A small servo needs a cover that closes its gear room, holds the upper ends of its axes and hangs the whole unit in a tray. Taking x from the case's middle toward the lead and z from its base, the cover meets a 40.7 x 20.2 mm rim at z 24.8, where four 2 mm thread-forming screws at x ±17.9, y ±7.7 enter by 5 mm; it takes a 6 x 10 x 3 bearing at x 10.1, z 35.4 to 38.4 (88 N radial), and 3.5 mm pin seats at x -0.9 and -10.0 whose lower faces lie at z 35.1. The tray bears at z 27.3 on 4.6 mm holes at 49.5 x 10, open to the ends by 2.6; a 2 mm pin on the output, 6.2 from its axis and reaching from z 32.2 to 35.0, must be halted 95 degrees either side of +x against 126 N, and 50,000 covers are made a year. Lips 2 mm high stand up inside the rim, 38.68 x 18.18 mm over their outer faces at the foot and tapering inward by 0.5 degree toward the top, and centre the cover; under the roof a gear wheel 15.0 mm across turns about the axis at x -0.9 and reaches z 35.0 with its end play.

The cover carries bearing, pins, stops and mounting ears, so all of them come from one injection moulding in glass-filled nylon. Its walls are 1.0 mm, with 0.5 degree of draft.

The bearing's outer ring presses into a 9.97 bore from below, up to a shoulder; a 6.4 hole above lets the shaft out through a conical boss. Bosses 5.3 across take the pin seats with 0.04 of interference.

Each stop is a box with 1.2 walls, cored so that it does not sink, and tied to the side wall. It reaches down to z 32.6 and so overlaps the pin by 2.4.

The ears are 2.5 thick, with a low rib along the middle. At a stall of 126 N × 6.2 mm = 0.78 N m, the couple on the ears is 0.78 / 0.0495 = 16 N at each end. Screw pilots of 1.65 are cored deeper than the 5 mm that the screws enter. The roof slopes down at both ends, and a shallow recess takes the label.

The model, in FreeCAD:

```python
"""Top cover."""

import math
import FreeCAD as App
import Part
from FreeCAD import Vector

CASE_L, CASE_W, CASE_R = 40.7, 20.2, 0.8  # at the upper seam
HEIGHT = 39.4  # to the top of the boss
SEAM = 24.8  # upper seam, level with the gear deck
SEAM_EDGE = 0.1  # broken edges that mark the upper seam
DRAFT = 0.5
SLOPE = math.tan(math.radians(DRAFT))
WALL = 1.0  # covers
ROOM_R, FLOOR_R = 0.4, 0.3  # inside corners, upright and level
BLEND = 0.5  # how far the raised pad's foot lies below the shoulder's low end
LEAD_IN = 0.3
SHOULDER_Z, CREST_Z, TAIL_Z, TOP_Z = 33.5, 37.4, 35.3, 37.8
CREST_X = (-1.7, 16.4)
EDGE_R = 0.3
PAD_W, PAD_DRAFT = 18.2, 4
NOSE_X, NOSE_R, NOSE_ANGLE = -14.6, 36.0, 43
PLATE_END_X, PLATE_FOOT_X = 18.4, 19.9
GROOVE_W = 1.1
GROOVE = [(-0.5, 0), (-0.2, 1.2), (0.5, 2.4), (0.6, 4.0), (0.2, 5.5), (-0.5, 6.8), (-0.9, 8.2), (-0.9, 10.0)]
LABEL_X = -7.4
LABEL_L = 10.0
LABEL_W = 16.0
LABEL_R = 0.5
LABEL_PLAY, LABEL_SINK = 0.3, 0.3
BOSS_FOOT_D, BOSS_TOP_D, BOSS_HOLE_D = 14.8, 11.3, 6.4
CEILING_Z, VAULT_W, VAULT_X = 36.4, 16.0, (-15.8, -13.6, 0.0)
EAR_SPAN, EAR_W, EAR_T, EAR_Z, EAR_R, EAR_ROOT_R = 54.5, 18.0, 2.5, 27.3, 0.8, 0.6
MOUNT_L, MOUNT_W, MOUNT_D, MOUNT_SLOT = 49.5, 10.0, 4.6, 2.6  # standard servo tray, holes 49.5 x 10
RIB_SPAN, RIB_W, RIB_H = 48.8, 1.7, 0.9
SCREW_X = 17.9
SCREW_Y = 7.7
SCREW_HOLE_D, SCREW_PILOT_D = 2.2, 1.65
PILOT_DEPTHS = (8.0, 10.4)  # cored up to the wall under the shoulder and the tail
TOP_COLUMN_R = 1.9
CENTRES_2 = 9.1
CENTRES_4 = 11.0
OUTPUT_X = 10.1
CENTRE_X = OUTPUT_X - CENTRES_4
SECOND_X = CENTRE_X - CENTRES_2
GAP, END_PLAY = 0.05, 0.1  # between pieces that nearly touch, and under a gear; over a gear
FACE_GAP = 0.5  # between gears that overlap in plan; 0.3 of it is left when all end play is taken up
SEAT_PRESS = 0.04
SEAT_D = 3.5
SEAT_L = 1.5
SEAT_BOSS_D = 5.3
SEAT_PROUD = 0.2
WHEEL_A_T, WHEEL_B_T, WHEEL_C_T = 1.0, 1.2, 2.2
BELL_WEB = 2.0
STUB_PROUD = 0.1  # a pinion's steel end stands out of its wheel and takes the thrust
A_STUB, B_STUB, C_STUB = (length + STUB_PROUD for length in (WHEEL_A_T, BELL_WEB, WHEEL_C_T))
A_FACE, C_FACE = WHEEL_B_T + 2 * FACE_GAP - GAP, 4.35
DECK_SEAT_Z = SEAM + SEAT_PROUD - SEAT_L
A_Z = DECK_SEAT_Z + SEAT_L + GAP + A_STUB  # each gear's origin: where its pinion meets its wheel
C_Z = A_Z + A_FACE + GAP + C_FACE
B_Z = C_Z - FACE_GAP
TOP_SEAT_Z = C_Z + C_STUB + END_PLAY
TOWER_SEAT_Z = B_Z - B_STUB - GAP - SEAT_L
TOWER_TOP_Z = TOWER_SEAT_Z + SEAT_L - SEAT_PROUD
BEARING = (6.0, 10.0, 3.0)  # MR106ZZ, static rating 218 N; this one takes 88 N at stall with the arm's side load
UPPER_BEARING_Z = 35.4
SHOULDER_W = 0.6
RING_RELIEF = 0.2
HOUSING_BORE = BEARING[1] - 0.03
HOUSING_D = 12.2
STOP_PIN_D = 2.0
STOP_ANGLE = 95
STOP_L, STOP_T, STOP_Z, STOP_R = 3.4, 1.2, 32.6, (5.4, 9.5)  # each stop is a cored box, tied to the side wall
CORNERS = [(sx * SCREW_X, sy * SCREW_Y) for sx in (1, -1) for sy in (1, -1)]


def outline(corners, z):
    """A closed wire at height z round square corners, each given as (x, y, radius)."""
    points = [Vector(x, y, z) for x, y, _ in corners]
    arcs = []
    for i, p in enumerate(points):
        r = corners[i][2]
        start = p + (points[i - 1] - p).normalize() * r
        stop = p + (points[(i + 1) % len(points)] - p).normalize() * r
        centre = start + stop - p
        arcs.append((start, centre + (p - centre).normalize() * r, stop))
    edges = []
    for i, arc in enumerate(arcs):
        edges.append(Part.LineSegment(arcs[i - 1][2], arc[0]).toShape())
        edges.append(Part.Arc(*arc).toShape())
    return Part.Wire(edges)


def rounded_rectangle(length, width, radius, z, x=0.0):
    half_l, half_w = length / 2, width / 2
    return outline([(x + half_l, -half_w, radius), (x + half_l, half_w, radius),
                    (x - half_l, half_w, radius), (x - half_l, -half_w, radius)], z)


def room_plan(length, width, column_r, z, grow=0.0):
    """The inside of a case part: a rectangle less the four screw columns, widened all round by grow."""
    half_l, half_w = length / 2 + grow, width / 2 + grow
    radius, corner_r = column_r - grow, ROOM_R + grow
    step_x, step_y = SCREW_X - radius, SCREW_Y - radius
    quarter = [(half_l, step_y, corner_r), (step_x, step_y, radius), (step_x, half_w, corner_r)]
    half = quarter + [(-x, y, r) for x, y, r in reversed(quarter)]
    return outline(half + [(-x, -y, r) for x, y, r in half], z)


def side_prism(points, half_width):
    """A profile of (x, z) points, extruded half_width to each side of the middle."""
    wire = Part.makePolygon([Vector(x, -half_width, z) for x, z in points + points[:1]])
    return Part.Face(wire).extrude(Vector(0, 2 * half_width, 0))


foot_z = SHOULDER_Z - BLEND
nose_run = (TOP_Z - foot_z) * math.tan(math.radians(NOSE_ANGLE))
flare = (TOP_Z - foot_z) * math.tan(math.radians(PAD_DRAFT))
end, inner_end = CASE_L / 2, CASE_L / 2 - WALL

# Shell with a sloping shoulder and a short falling tail
cover = Part.Face(rounded_rectangle(CASE_L, CASE_W, CASE_R, SEAM)).extrude(Vector(0, 0, EAR_Z - SEAM))
inset = SLOPE * (TOP_Z - EAR_Z)
upper = Part.makeLoft([
    rounded_rectangle(CASE_L, CASE_W, CASE_R, EAR_Z),
    rounded_rectangle(CASE_L - 2 * inset, CASE_W - 2 * inset, CASE_R - inset, TOP_Z),
], True, True)
cover = cover.fuse(upper).removeSplitter()
cover = cover.common(side_prism([(-end, SEAM), (end, SEAM), (end, TAIL_Z), (CREST_X[1], CREST_Z),
                                 (CREST_X[0], CREST_Z), (-end, SHOULDER_Z)], CASE_W)).removeSplitter()
cover = cover.makeFillet(EDGE_R, [e for e in cover.Edges if e.BoundBox.ZMin > foot_z])
cover = cover.makeChamfer(SEAM_EDGE, [e for e in cover.Edges if e.BoundBox.ZMax < SEAM + 0.01])

# Label pad with its curved nose and the plate round the output, parted by a wavy groove
section = [(-PAD_W / 2 - flare, foot_z), (PAD_W / 2 + flare, foot_z), (PAD_W / 2, TOP_Z), (-PAD_W / 2, TOP_Z)]
pad = Part.Face(Part.makePolygon([Vector(-end, y, z) for y, z in section + section[:1]])).extrude(Vector(2 * end, 0, 0))
pad = pad.common(Part.makeCone(NOSE_R + nose_run, NOSE_R, TOP_Z - foot_z, Vector(NOSE_X + NOSE_R, 0, foot_z)))
pad = pad.cut(side_prism([(PLATE_FOOT_X, foot_z), (end, foot_z), (end, TOP_Z), (PLATE_END_X, TOP_Z),
                          (PLATE_FOOT_X, TAIL_Z)], CASE_W))
wave = [(x, -y) for x, y in GROOVE[:0:-1]] + GROOVE
left, right = ([Vector(x + side * GROOVE_W / 2, y, CREST_Z) for x, y in wave] for side in (-1, 1))
left_curve, right_curve = Part.BSplineCurve(), Part.BSplineCurve()
left_curve.interpolate(left)
right_curve.interpolate(right)
groove = Part.Wire([
    left_curve.toShape(),
    Part.LineSegment(left[-1], right[-1]).toShape(),
    right_curve.toShape(),
    Part.LineSegment(right[0], left[0]).toShape(),
])
pad = pad.cut(Part.Face(groove).extrude(Vector(0, 0, TOP_Z - CREST_Z)))
label = rounded_rectangle(LABEL_L + 2 * LABEL_PLAY, LABEL_W + 2 * LABEL_PLAY, LABEL_R, TOP_Z - LABEL_SINK, LABEL_X)
pad = pad.cut(Part.Face(label).extrude(Vector(0, 0, LABEL_SINK))).removeSplitter()
cover = cover.fuse(pad).removeSplitter()
boss = Part.makeCone(BOSS_FOOT_D / 2, BOSS_TOP_D / 2, HEIGHT - TOP_Z, Vector(OUTPUT_X, 0, TOP_Z))
cover = cover.fuse(boss).removeSplitter()
cover = cover.makeFillet(EDGE_R, [e for e in cover.Edges if e.BoundBox.ZMin > HEIGHT - 0.01])

# Ears with open holes, and a low rib on each
ears = Part.Face(rounded_rectangle(EAR_SPAN, EAR_W, EAR_R, EAR_Z)).extrude(Vector(0, 0, EAR_T))
for sx in (1, -1):
    for sy in (1, -1):
        x, y = sx * MOUNT_L / 2, sy * MOUNT_W / 2
        ears = ears.cut(Part.makeCylinder(MOUNT_D / 2, EAR_T, Vector(x, y, EAR_Z)))
        slot_x = sx * (MOUNT_L + MOUNT_D) / 2
        ears = ears.cut(Part.makeBox(MOUNT_D, MOUNT_SLOT, EAR_T, Vector(slot_x - MOUNT_D / 2, y - MOUNT_SLOT / 2, EAR_Z)))
cover = cover.fuse(ears).removeSplitter()
ear_edges = [e for e in cover.Edges if abs(e.CenterOfMass.z - EAR_Z - EAR_T) < 0.01 and e.BoundBox.XLength < 0.01]
cover = cover.makeFillet(EAR_ROOT_R, [e for e in ear_edges if e.Length > MOUNT_W])
rib_x, rib_y, rib_z = (RIB_SPAN - RIB_W) / 2, RIB_W / 2, EAR_Z + EAR_T
rib = Part.Face(Part.Wire([
    Part.LineSegment(Vector(-rib_x, -rib_y, rib_z), Vector(rib_x, -rib_y, rib_z)).toShape(),
    Part.Arc(Vector(rib_x, -rib_y, rib_z), Vector(RIB_SPAN / 2, 0, rib_z), Vector(rib_x, rib_y, rib_z)).toShape(),
    Part.LineSegment(Vector(rib_x, rib_y, rib_z), Vector(-rib_x, rib_y, rib_z)).toShape(),
    Part.Arc(Vector(-rib_x, rib_y, rib_z), Vector(-RIB_SPAN / 2, 0, rib_z), Vector(-rib_x, -rib_y, rib_z)).toShape(),
])).extrude(Vector(0, 0, RIB_H))
rib = rib.makeFillet(EDGE_R, [e for e in rib.Edges if e.BoundBox.ZMin > rib_z + RIB_H - 0.01])
cover = cover.fuse(rib).removeSplitter()

# Gear room, with a vault under the label pad
room = Part.makeLoft([room_plan(CASE_L - 2 * WALL, CASE_W - 2 * WALL, TOP_COLUMN_R, z, SLOPE * (SEAM - z))
                      for z in (SEAM, TOP_Z)], True, True)
room = room.common(side_prism([(-inner_end, SEAM), (inner_end, SEAM), (inner_end, TAIL_Z - WALL / 2),
                               (CREST_X[1] - WALL, CEILING_Z), (CREST_X[0] + WALL, CEILING_Z),
                               (-inner_end, SHOULDER_Z - WALL)], CASE_W)).removeSplitter()
room = room.makeFillet(FLOOR_R, [e for e in room.Edges if e.BoundBox.ZMin > TOWER_TOP_Z and e.BoundBox.YLength < VAULT_W])
vault_z = SHOULDER_Z - WALL
vault = side_prism([(VAULT_X[0], vault_z), (VAULT_X[2], vault_z), (VAULT_X[2], CEILING_Z), (VAULT_X[1], CEILING_Z),
                    (VAULT_X[0], SHOULDER_Z)], VAULT_W / 2)
room = room.fuse(vault).removeSplitter()
cover = cover.cut(room).removeSplitter()

# Bearing housing, pin bosses and the two stops
housing = Part.makeCylinder(HOUSING_D / 2, CEILING_Z - UPPER_BEARING_Z, Vector(OUTPUT_X, 0, UPPER_BEARING_Z))
cover = cover.fuse(housing).removeSplitter()
for x in (CENTRE_X, SECOND_X):
    pin_boss = Part.makeCylinder(SEAT_BOSS_D / 2, CEILING_Z - TOP_SEAT_Z, Vector(x, 0, TOP_SEAT_Z + SEAT_PROUD))
    cover = cover.fuse(pin_boss).removeSplitter()
for side in (1, -1):
    stop_y, stop_h = side * (STOP_PIN_D + STOP_L) / 2, CEILING_Z - STOP_Z
    stop = Part.makeBox(STOP_R[1] - STOP_R[0], STOP_L, stop_h, Vector(STOP_R[0], stop_y - STOP_L / 2, 0))
    core_w = STOP_L - 2 * STOP_T
    stop = stop.cut(Part.makeBox(STOP_R[1] - STOP_R[0] - STOP_T, core_w, stop_h,
                                 Vector(STOP_R[0] + STOP_T, stop_y - core_w / 2, 0)))
    place = App.Placement(Vector(OUTPUT_X, 0, STOP_Z), App.Rotation(Vector(0, 0, 1), side * STOP_ANGLE))
    cover = cover.fuse(stop.transformed(place.toMatrix())).removeSplitter()
r, seat_z = HOUSING_BORE / 2, UPPER_BEARING_Z + BEARING[2]
bore = [(0, UPPER_BEARING_Z), (r + LEAD_IN, UPPER_BEARING_Z), (r, UPPER_BEARING_Z + LEAD_IN), (r, seat_z), (r - SHOULDER_W, seat_z),
        (r - SHOULDER_W, seat_z + RING_RELIEF), (BOSS_HOLE_D / 2, seat_z + RING_RELIEF), (BOSS_HOLE_D / 2, HEIGHT), (0, HEIGHT)]
bore_face = Part.Face(Part.makePolygon([Vector(OUTPUT_X + x, 0, z) for x, z in bore + bore[:1]]))
cover = cover.cut(bore_face.revolve(Vector(OUTPUT_X, 0, 0), Vector(0, 0, 1), 360))
seat_r = (SEAT_D - SEAT_PRESS) / 2
for x in (CENTRE_X, SECOND_X):
    cover = cover.cut(Part.makeCylinder(seat_r, SEAT_L, Vector(x, 0, TOP_SEAT_Z)))
    cover = cover.cut(Part.makeCone(seat_r + LEAD_IN, seat_r, LEAD_IN, Vector(x, 0, TOP_SEAT_Z + SEAT_PROUD)))
for x, y in CORNERS:
    depth = PILOT_DEPTHS[x > 0]
    cover = cover.cut(Part.makeCone(SCREW_PILOT_D / 2, SCREW_PILOT_D / 2 - SLOPE * depth, depth, Vector(x, y, SEAM)))
    cover = cover.cut(Part.makeCone(SCREW_HOLE_D / 2, 0, SCREW_HOLE_D / 2, Vector(x, y, SEAM)))

result = cover.removeSplitter()
Part.show(result)
```
